- Two open-topped wells in a cleaning robot: one airtight room for a dust bag, one for a battery. Both are emptied from above by hand.
- Datum: steel deck, z 0, and the robot's centre; x right, y forward.
- Dust bag: 148 x 144 x 190 mm, x 4 to 152, y -109 to 35. A separate elbow fills it at z 188 and sits on a pipe at (113, 56), which is 33 mm across at its foot and 30.5 mm where the elbow begins. Dirty air comes up there through a tube of 28 mm bore that ends flush with the deck.
- Fan under the deck at (35, -66), which draws through a 51 mm hole in the deck. Fingers must not reach it. A round foam filter, 66 x 10 mm, lies above.
- Battery: 126 x 112 x 166 mm, 4.5 kg, one corner cut off, over a socket at (-100, -30).
- Deck screws: M5 at (±146, -20) and (60, 72), each in a steel sleeve of 8 mm outside diameter that carries its preload; M4 at (-100, -102), (128, -102) and (20, 24).
- The outer shells end at z 231; the front one is to be screwed to this part.
- A vacuum sensor's M10 stem comes up through the bag room's floor at (55, 40).
- A lid shuts over the flange. Its hinge needs x ±64, y 120 to 146 free, and stands on a steel bar, to which M4 screws at (±30, 111) tie the flange. A steel strike, 90 x 3 mm, stands in the flange at y -159 to -156, and the lid's catch, 64 mm wide, reaches down behind it. A 12 mm lifting rod passes at (-32, 95). The lid's cables plug into a 40 x 10 mm socket at (-55, 62), with an M3 screw 24 mm to each side.
- Light guides, 6 x 6 mm, run along the flange's edge at the rear and the sides; their cable comes up at (-165, 22).
- Suction: up to 8 kPa. 4,000 a year.

Both wells, the pipe and the flange over the shells are one ABS moulding, so the bag room has no joints except at its openings. Everything draws straight up or down: the wells taper by 1 degree, and the mould needs no slides.

The walls are 3 mm. At 8 kPa a side about 205 mm square, held at its edges, sees 0.31 x 0.008 x 205² / 3² = 12 MPa, which ABS can bear.

The fan's inlet is covered by 37 holes of 6 mm, too small for a finger. Together they open 1,046 mm², more than the 616 mm² of the 28 mm tube that feeds the room. Ribs hold the bag off the floor and centre the foam filter. Round recesses under the floor take seals for fan and pipe.

The battery stands on two ribs, 5 mm over the floor and clear of the screw heads, and the well repeats its cut corner, so it only goes in one way. A step near the top of the bag room carries a cover.

The part in build123d (millimetres):

```python
"""Tub. Here z counts from the floor: the brief's z 0, the top of the deck, is z 274."""

import functools
import math
from build123d import *

WALL = 3  # moulded shells
DRAFT = 1
CLEAR = {3: 3.4, 4: 4.5, 5: 5.5, 6: 6.6, 8: 9}  # clearance holes
LIMITER_D = 8
GASKET_GAP = 2
PAN_Z = 112  # top of the chassis pan
WAIST_Z = 277
DECK_Z = WAIST_Z - WALL  # top of the steel deck
SHOULDER_Z = 505  # top of the white shells
FLANGE_Z = SHOULDER_Z + WALL  # top of the tub
LIGHT_W, LIGHT_H = 6, 6
NOSE_R = 420
LID_RIM = [(0, -237, 470), (174, -191, 46), (174, -137, 2), (211, -137, 12), (199, 115, 82), (0, 172, NOSE_R)]
UPRIGHT_X, UPRIGHT_Y, CROSS_Y = 160, -80, 86
UPRIGHT_NUT = (60, 14)
LIGHT_CABLE = (-165, 22)
PLUG_HOLE = 10
HOSE_X = 113
HOSE_BORE = 32
SHOULDER_SCREWS = [(192, -105), (190, 10), (135, 112)]
REAR_LIGHT, SIDE_LIGHT = (168, -172), (90, -85)  # ends of the light guides
BAG_BOX, BATTERY_BOX, BATTERY_KEY = (-7, 163, -126, 85), (-163, -21, -126, 2), 34  # x from, x to, y from, y to; a corner cut off as a key
STEP_Z = 494
STEP_W = 7
INLET_D = 67
GUARD_HOLE = 6
BAG_Z = (298, 488)
RISER_Y = 56
RISER_Z = 440
RISER_D = 33
ELBOW_Z = 462
ELBOW_DEEP = 42
RISER_SEAT = 44
STUB_WALL = 2
SUCTION_AT = (55, 40)
SUCTION_STEM = 10
FAN_X = 35
FAN_Y = -66
TUB_SCREWS = [(-100, -102), (128, -102), (20, 24)]
BATTERY_Z = DECK_Z + WALL + 5
SOCKET_AT = (-100, -30)
SOCKET_SIZE = (44, 16)
HINGE_Y = 142
HINGE_NOTCH = (66, 135)
FOOT_Y = (124, 146)
FOOT_SHIFT = 4  # the lid is set down so far back, and pushed forward to hook its catch
TIE_SCREWS = [(30, 111)]
LID_SOCKET = (-55, 62)
LID_SOCKET_SIZE = (40, 10)
LID_SOCKET_SCREW = 24
CATCH_W = 64
STRIKE_Y = -159
STRIKE_T = 3
STRIKE_TONGUE = 45
LIFTER_AT = (-32, 95)
Z_AXIS = Vector(0, 0, 1)
SIDES = (1, -1)
UPRIGHTS = [Pos(UPRIGHT_X, UPRIGHT_Y, PAN_Z) * Rot(0, 0, 90), Pos(-UPRIGHT_X, UPRIGHT_Y, PAN_Z) * Rot(0, 0, -90), Pos(0, CROSS_Y, PAN_Z) * Rot(0, 0, 180)]
DECK_SCREWS = [tuple((place * Pos(s * UPRIGHT_NUT[0], UPRIGHT_NUT[1])).position)[:2] for place in UPRIGHTS for s in SIDES]
WELL_SCREWS = [DECK_SCREWS[k] for k in (0, 3, 5)]


def both(points):
    """The points and their mirror images on the left."""
    return [(s * p[0], *p[1:]) for s in SIDES for p in points]


def whole(half):
    return half + [(-x, y, r) for x, y, r in half[-2:0:-1]]


def oblong(x0, x1, y0, y1, r=0):
    x0, x1 = sorted((x0, x1))
    return [(x0, y0, r), (x1, y0, r), (x1, y1, r), (x0, y1, r)]


def centred(w, h, r=0, x=0, y=0):
    return oblong(x - w / 2, x + w / 2, y - h / 2, y + h / 2, r)


def rounded(corners, inset=0.0):
    """A closed outline through (x, y, radius), counter-clockwise, moved inward by inset."""
    edges, ends = [], []
    for a, b, c in zip(corners[-1:] + corners[:-1], corners, corners[1:] + corners[:1]):
        u, v = (Vector(*b[:2]) - Vector(*a[:2])).normalized(), (Vector(*c[:2]) - Vector(*b[:2])).normalized()
        turn = math.atan2(u.cross(v).Z, u.dot(v))
        if abs(turn) < 1e-6:
            continue
        inward = Z_AXIS.cross(u + v).normalized()
        tip = Vector(*b[:2]) + inward * (inset / math.cos(turn / 2))
        radius = max(b[2] - math.copysign(1, turn) * inset, 0.5) if b[2] else 0
        run = radius * math.tan(abs(turn) / 2)
        ends.append((tip - u * run, tip + inward * math.copysign(radius / math.cos(turn / 2) - radius, turn), tip + v * run))
    for (start, middle, end), following in zip(ends, ends[1:] + ends[:1]):
        if (end - start).length > 1e-6:
            edges.append(Edge.make_three_point_arc(start, middle, end))
        if (following[0] - end).length > 1e-6:
            edges.append(Edge.make_line(end, following[0]))
    return Wire(edges)


def prism(corners, start, end, plane=Plane.XY, inset=0.0):
    return Solid.extrude(plane.offset(start) * Face(rounded(corners, inset)), plane.z_dir * (end - start))


def stack(rows, inset=0.0, ruled=True, plane=Plane.XY):
    """A solid lofted through rows of (z, corners) or (z, corners, further inset)."""
    return Solid.make_loft([plane.offset(row[0]) * rounded(row[1], inset + sum(row[2:])) for row in rows], ruled)


def drafted(corners, z0, z1, inset=0.0, draft=DRAFT, plane=Plane.XY):
    """A prism that has the outline at z0 and narrows toward z1."""
    return stack([(z0, corners), (z1, corners, abs(z1 - z0) * math.tan(math.radians(draft)))], inset, plane=plane)


def block(x0, x1, y0, y1, z0, z1):
    return Solid.make_box(abs(x1 - x0), abs(y1 - y0), abs(z1 - z0), Plane((min(x0, x1), min(y0, y1), min(z0, z1))))


def rod(d, start, way, length, d_end=None):
    plane = Plane(start, z_dir=way)
    return Solid.make_cone(d / 2, d_end / 2, length, plane) if d_end else Solid.make_cylinder(d / 2, length, plane)


def pin(d, start, way, length, draft=0.7):
    """A boss or a core pin with its draft."""
    return rod(d, start, way, length, d - 2 * length * math.tan(math.radians(draft)))


def handed(shape, side):
    return shape if side > 0 else shape.mirror(Plane.YZ)


def cut(*solids):
    add(list(solids), mode=Mode.SUBTRACT)


def drill(d, points, start, end, plane=Plane.XY):
    """Holes along the plane's z."""
    cut(*(rod(d, plane.from_local_coords((*p[:2], min(start, end))), plane.z_dir, abs(end - start)) for p in points))


LID_SOCKET_SCREWS = [(LID_SOCKET[0] + s * LID_SOCKET_SCREW, LID_SOCKET[1]) for s in SIDES]


def battery_edge():
    x0, x1, y0, y1 = BATTERY_BOX
    return [(x0, y0, 14), (x1 - BATTERY_KEY, y0, 14), (x1, y0 + BATTERY_KEY, 14), (x1, y1, 14), (x0, y1, 14)]


def cover_edge():
    x0, x1, y0, y1 = BAG_BOX
    return oblong(x0 - STEP_W, x1 + STEP_W, y0 - STEP_W, y1 + STEP_W, 16 + STEP_W)


@functools.cache
def tub_body(inset=0.0):
    with BuildPart() as body:
        add([drafted(edge, FLANGE_Z + inset, DECK_Z + inset, inset) for edge in (oblong(*BAG_BOX, 16), battery_edge())])
        add(drafted(cover_edge(), FLANGE_Z + inset, STEP_Z - WALL + inset, inset))
    return body.part


def tub_bore():
    return pin(HOSE_BORE - 2 * STUB_WALL, (HOSE_X, RISER_Y, DECK_Z), Z_AXIS, RISER_Z - DECK_Z, 0.5)


def seal_rooms(grow=0.0):
    """The seals under the tub lie in these: one over the fan, one under the riser."""
    return [pin(d + 2 * grow, (*at, DECK_Z), Z_AXIS, GASKET_GAP + 1.5 * grow, 5) for d, at in ((INLET_D, (FAN_X, FAN_Y)), (RISER_SEAT, (HOSE_X, RISER_Y)))]


def tub_lips():
    """Between the light guides the flange runs out to the lid's rim, and closes the gap under it."""
    rim, top = whole(LID_RIM), SHOULDER_Z + LIGHT_H
    side = drafted(rim, SHOULDER_Z, top) & drafted(oblong(160, 230, REAR_LIGHT[1] + 0.3, SIDE_LIGHT[1] - 0.3), SHOULDER_Z, top)
    front = prism(rim, SHOULDER_Z, FLANGE_Z) & block(HINGE_NOTCH[0], SIDE_LIGHT[0] - 0.3, FOOT_Y[0], 200, 0, 600)
    return [handed(lip, s) for lip in (side - drafted(rim, FLANGE_Z, top, 2.5, -DRAFT) - drafted(rim, SHOULDER_Z, FLANGE_Z, LIGHT_W + 1), front) for s in SIDES]


RISER_WEB = (1.8, ELBOW_Z - ELBOW_DEEP + 8)  # braces the riser and clocks the elbow: thickness at its top, z
FOAM_Z = DECK_Z + GASKET_GAP + WALL

floor, (x0, x1, y0, y1) = DECK_Z + WALL, BATTERY_BOX
with BuildPart() as flange:
    add(prism(whole(LID_RIM), SHOULDER_Z, FLANGE_Z, inset=LIGHT_W))
    cut(block(-200, 200, HINGE_Y + 0.5, 200, 0, 600), block(-HINGE_NOTCH[0], HINGE_NOTCH[0], FOOT_Y[0] - FOOT_SHIFT - 1, 200, 0, 600))
    add(tub_lips())
    cut(block(-STRIKE_TONGUE - 0.3, STRIKE_TONGUE + 0.3, STRIKE_Y - 0.3, STRIKE_Y + STRIKE_T + 0.3, 0, 600))  # stays the top of the strike
    cut(prism(oblong(-CATCH_W / 2 - 1.5, CATCH_W / 2 + 1.5, STRIKE_Y - 17, STRIKE_Y), SHOULDER_Z, FLANGE_Z))
    drill(20, [LIFTER_AT], SHOULDER_Z, FLANGE_Z)
with BuildPart() as tub:
    add([tub_body(), flange.part])
    cut(tub_body(WALL))
    add(pin(RISER_D, (HOSE_X, RISER_Y, floor), Z_AXIS, RISER_Z - floor, 0.5))
    add(drafted(centred(RISER_WEB[0], 40, 0, HOSE_X, RISER_Y + 30), RISER_WEB[1], floor, draft=-0.5) & tub_body(WALL / 2))
    for x in (x0 + 28, x1 - 28):  # the battery stands on two ribs, clear of the screw heads
        add(drafted(centred(2.4, 70, 0, x, (y0 + y1) / 2), floor, BATTERY_Z))
    add(seal_rooms(2))
    cut(*seal_rooms(), tub_bore())
    for k in range(4):  # ribs keep the bag off the floor, and four of them centre the foam
        add(Pos(FAN_X, FAN_Y) * Rot(0, 0, 45 + 90 * k) * drafted(oblong(INLET_D / 2 - 0.5, 46, -1.2, 1.2), floor, BAG_Z[0], draft=0.7))
    add([drafted(centred(2.4, 110, 0, x, -35), floor, BAG_Z[0], draft=0.7) for x in (85, 115)])
    rings = [Vector(7.4 * n, 0).rotate(Axis.Z, 60 * k / n) for n in (1, 2, 3) for k in range(6 * n)]
    drill(GUARD_HOLE, [(FAN_X + p.X, FAN_Y + p.Y) for p in [Vector(), *rings]], DECK_Z, FOAM_Z)  # too small for a finger, ISO 13857
    drill(CLEAR[4], TUB_SCREWS, DECK_Z, floor)
    drill(LIMITER_D, WELL_SCREWS, DECK_Z, floor)
    drill(SUCTION_STEM + 0.2, [SUCTION_AT], DECK_Z, floor)
    cut(prism(centred(*SOCKET_SIZE, 3, *SOCKET_AT), DECK_Z, floor, inset=-0.5), prism(centred(*LID_SOCKET_SIZE, 1, *LID_SOCKET), SHOULDER_Z, FLANGE_Z, inset=-0.3))
    drill(CLEAR[4], both(SHOULDER_SCREWS + TIE_SCREWS), SHOULDER_Z, FLANGE_Z)
    drill(CLEAR[3], LID_SOCKET_SCREWS, SHOULDER_Z, FLANGE_Z)
    drill(PLUG_HOLE, [LIGHT_CABLE], SHOULDER_Z, FLANGE_Z)

result = tub.part
```
